We need the hatch that carries the encoder-backup battery board in a robot's base. The fitter pulls hatch and board out together to change the cell.

Take the centre of the window in the cast wall as datum. The window is 84 mm long and 38 mm high, with 6 mm corners. Four M4 threads lie at ±49 mm along and ±18 mm up. The machined flat round the window ends 29 mm below the centre and, towards the robot's front, 56 mm from it, where the wall rises in a 10 mm radius.

The board is 32 × 76 mm and comes with two M3 clinch standoffs, threaded right through, which need 4.2 mm holes at ±33.5 mm along the window's long axis. Board and cell weigh well under 0.2 kg. The hatch must keep out dust and dripping water, with sealing compound under it. 1,000 a year.

The hatch has to cover a window, carry a light board and stay flat on its sealing compound. A flat plate does all three, so I laser-cut it from 3 mm DC01, which is soft enough for clinched standoffs.

It measures 112 × 56 mm. That overlaps the window by 14 mm at the ends and 9 mm along the long sides, and leaves 1 mm to the lower end of the machined flat. Its front end stops just where the flat does; the 0.25 mm that the screw holes let it shift would lift it on the radius by only 0.003 mm. The M4 screws pass through 4.5 mm holes at ±49 and ±18 mm. Each hole has 4.75 mm of metal towards the end of the plate, and 5.7 mm of sealing face towards the window's rounded corner. The corners have a 10 mm radius.

The two standoff holes are drilled to 4.2 mm, because a clinched joint depends on its hole size. They lie on the centre line, so the 32 mm board passes the 38 mm window with 3 mm to spare on each side. The standoffs' threads open to the outside, so the board's screws go in with thread sealant.

The model, in FreeCAD:

```python
"""Battery hatch."""

import FreeCAD as App
import Part
from FreeCAD import Vector

UP = Vector(0, 0, 1)
CLEAR = {3: 3.4, 4: 4.5, 5: 5.5, 6: 6.6, 8: 9, 10: 11, 12: 13.5, 16: 18}
THICK_SHEET = 3


def grid(us, vs):
    return [(u, v) for u in us for v in vs]


def oblong(u0, u1, v0, v1, r, height):
    """A plate with rounded corners, standing on the XY plane."""
    plate = Part.makeBox(u1 - u0, v1 - v0, height, Vector(u0, v0, 0))
    corners = [e for e in plate.Edges if e.BoundBox.ZLength > height / 2]
    return plate.makeFillet(r, corners)


BOARD_SPOTS = [(0, -33.5), (0, 33.5)]
CELL_TAPS = grid((-49, 49), (-18, 18))
STANDOFF_HOLES = [(v, u) for u, v in BOARD_SPOTS]


def drill(spots, d):
    """Cutters for through holes in the sheet."""
    return [Part.makeCylinder(d / 2, THICK_SHEET + 2, Vector(x, y, -1), UP) for x, y in spots]


part = oblong(-56, 56, -28, 28, 10, THICK_SHEET)
part = part.cut(drill(CELL_TAPS, CLEAR[4]) + drill(STANDOFF_HOLES, 4.2))

result = part
Part.show(result)
```
